Design the cross-frame that carries two decks of equipment amidships in a one-metre model sailboat. Heights are below the deck's underside, half-widths from the centreline.

- The upper deck is a tray, 160 mm wide, with its underside at 48 mm. It carries a servo and three winches, 0.21 kg in all. A stalled winch pulls it forward with 93 N, which a second frame shares.
- The lower deck is a platform, 88 mm wide and 3 thick, with its top at 82 mm. It starts at this frame and carries about a third of a kilogram of electrics.
- The hull's inside is 112 mm out at 48 down, 99 at 70, 81 at 85 and 56 at 95, with the bottom at 99.
- The frame is pushed up under the platform before the tray goes on, so the space between the two decks must stay open in the middle. The electrics' leads pass over the tray.
- Some water may stand in the bilge and has to drain past.

Two decks at different heights and an open middle lead to a U-shaped plate. I cut it from 3 mm plywood with a laser and varnish it, since it lives over bilge water. The edges that take glue are sanded free of char and kept free of varnish, because epoxy holds poorly on both.

The pocket is 88.4 mm wide, which gives the platform 0.2 mm a side, and its floor lies 85 mm down, so the platform's top comes to 82. The two horns beside it rise to 48 mm and carry the tray from 44 mm outward on each side. Their outer edges are bonded to the hull. The tray's forward pull therefore goes into the skin and doesn't have to bend a free-standing plate.

Under the platform about 14 mm of depth remains at the centreline. A notch of 4 mm radius there drains the bilge and leaves 10 mm of wood above it. Each horn has a rounded window of 36 × 24 mm to save weight.

The part in CadQuery (millimetres):

```python
"""Floor."""

import math
import cadquery as cq

HALF_BEAM, BEAM_X = 121, 425  # inside the skin
SHEER_R_AFT, SHEER_R_FORE, ENTRY = 1950, 1100, 15.5  # the deck edge: two arcs, then straight to the stem
DEPTH, DEPTH_X, ROCKER_R_AFT, ROCKER_R_FORE = 112, 620, 2450, 3400  # the keel line
FULL_AFT, FULL_FORE, FLARE = 3.4, 2.1, 4  # fullness of the sections: 2 is an ellipse
STEM_X = 990
PLY = 3
GLUE = 0.15
FLOOR_X = 372
LIMBER = 4
TRAY_Z = -42
TRAY_T = 6
PLATFORM_Z = -82
PLATFORM_W = 88
sin, cos, tan = (lambda a, f=f: f(math.radians(a)) for f in (math.sin, math.cos, math.tan))


def half_beam(x):
    run = SHEER_R_FORE * sin(ENTRY)
    radius, along = (SHEER_R_AFT, BEAM_X - x) if x < BEAM_X else (SHEER_R_FORE, min(x - BEAM_X, run))
    return HALF_BEAM - radius + math.sqrt(radius ** 2 - along ** 2) - max(x - BEAM_X - run, 0) * tan(ENTRY)


def hull_inside(x, angle):
    """The inside of the skin at station x, from the port sheer (0 degrees) to the keel (90)."""
    depth = DEPTH - (x - DEPTH_X) ** 2 / (2 * (ROCKER_R_AFT if x < DEPTH_X else ROCKER_R_FORE))
    full, beam = FULL_AFT + (FULL_FORE - FULL_AFT) * x / STEM_X, half_beam(x)
    reach = (abs(cos(angle)) ** full + abs(sin(angle)) ** full) ** (-1 / full)
    across, down = (reach * cos(angle), reach * sin(angle)) if angle > 0 else (1, math.radians(angle))
    return cq.Vector(x, beam * across * (1 - tan(FLARE) * depth / (beam + 20) * down), -depth * down)


def hull_point(x, angle, out):
    """The same, moved outward square to the skin, but kept in its station."""
    normal = (hull_inside(x + 1, angle) - hull_inside(x - 1, angle)).cross(hull_inside(x, angle + 0.5) - hull_inside(x, angle - 0.5)).normalized()
    return hull_inside(x, angle) + cq.Vector(0, normal.y, normal.z) * (out / (normal.y ** 2 + normal.z ** 2))


def both_sides(half):
    return half + [(-y, z) for y, z in half[-2::-1]]


GIRTH = [7.5 * k for k in range(13)]


def frame_edge(x):
    """The port half of a frame's outline, as (y, z), clear of the skin at both its faces."""
    faces = [[hull_point(at, a, -GLUE) for a in [-7.5, *GIRTH]] for at in (x, x + PLY)]
    return [(min(a.y, b.y), max(a.z, b.z)) for a, b in zip(*faces)]


edge = frame_edge(FLOOR_X)
outline = both_sides(edge)

above = cq.Workplane("XY").moveTo(0, TRAY_Z - TRAY_T + 100).rect(400, 200).extrude(PLY)
limber = cq.Workplane("XY").moveTo(*edge[-1]).circle(LIMBER).extrude(PLY)
platform = cq.Workplane("XY").moveTo(0, PLATFORM_Z - PLY + 30).rect(PLATFORM_W + 0.4, 60).extrude(PLY)
lightening = (
    cq.Workplane("XY")
    .pushPoints([(-70, -69), (70, -69)])
    .rect(36, 24)
    .extrude(PLY)
    .edges("|Z")
    .fillet(10)
)

result = (
    cq.Workplane("XY")
    .moveTo(*outline[0])
    .spline(outline[1:], includeCurrent=True)
    .close()
    .extrude(PLY)
    .cut(above)
    .cut(limber)
    .cut(platform)
    .cut(lightening)
)
```
